Front plate of a robot car's turning head: it holds an ultrasonic sensor so that both of its "eyes" look forward.

Heights are from the top of the head's floor plate; x is from the centre.

- Floor and top plates are 4.5 mm thick and held 25 mm apart by pillars, which must take the clamping. Each has a 23.4 x 4.9 mm slot for this part.
- The sensor board, 45 x 20 x 1.6 mm, lies against the back, centred at height 14.1. It has 1.8 mm holes on a 41 x 16.6 mm pattern.
- Two 16 mm cans, 12 mm long, point forward at x = ±13.
- A crystal, 10.5 x 3.7 mm and 3.5 mm high, sits 7.5 mm above the board's centre. Four soldered pins at 2.54 mm pitch lie 7 mm below it.
- No fastener should show loose parts at the front.
- The sensor weighs about 8 g. 3,000 pieces a year, used indoors.

The board can only lie flat if everything on its front has somewhere to go. The plate therefore has two 16.5 mm holes for the cans, an 11.2 x 4.4 mm slot for the crystal and an 11 x 5.5 mm window for the solder joints. In 4.5 mm acrylic the crystal stays below the front face, while the cans stand out 7.5 mm.

The plate is laser-cut, 46 mm wide and 24.7 mm high. The 0.3 mm it lacks against the pillars keeps the clamping on them. A 23 mm tab above and below locates it, and both finish flush with the outer plates.

Nuts would show at the front, so the four small holes are drilled and tapped M1.6. A 5 mm screw through the board bites 3.4 mm, nearly ten threads, ample for 8 g. These threads will not stand endless rebuilding. The thinnest walls are 1.2 mm, between the window and the cans, and 1.5 mm, above the upper threads.

CAD program (CadQuery, mm):

```python
"""Head face. Its y counts up from the head floor; the sonar lies against z = 0."""

import cadquery as cq

PLATE = 4.5
LEAD_IN = 0.7
PILLAR = 25
FACE_WIDTH = 46
FACE_HEIGHT = PILLAR - 0.3
FACE_TAB = 23
SONAR_Z = 14.1  # above the head floor
CAN_D = 16
CAN_SPACING = 26
SONAR_HOLES = (41, 16.6)
CRYSTAL_Z, SONAR_PINS_Z = 7.5, -7


def tab(width, length):
    """A tab that leaves an edge at the origin toward +y, with its lead-in."""
    return (
        cq.Workplane("XY")
        .box(width, length, PLATE, centered=(True, False, False))
        .edges("|Z and >Y")
        .chamfer(LEAD_IN)
    )


sonar = (
    cq.Workplane("XY", origin=(0, SONAR_Z, 0))
    .pushPoints([(-CAN_SPACING / 2, 0), (CAN_SPACING / 2, 0)])
    .circle(CAN_D / 2 + 0.25)
    .pushPoints([(0, CRYSTAL_Z)])
    .slot2D(11.2, 4.4)
    .pushPoints([(0, SONAR_PINS_Z - 1.5)])
    .rect(11, 5.5)
    .rarray(*SONAR_HOLES, 2, 2)
    .circle(1.6 / 2)  # M1.6
    .extrude(PLATE)
)

plate = (
    cq.Workplane("XY")
    .box(FACE_WIDTH, FACE_HEIGHT, PLATE, centered=(True, False, False))
    .union(tab(FACE_TAB, PILLAR + PLATE - FACE_HEIGHT).translate((0, FACE_HEIGHT, 0)))
    .union(tab(FACE_TAB, PLATE).rotate((0, 0, 0), (0, 0, 1), 180))
    .cut(sonar)
)

result = plate
```
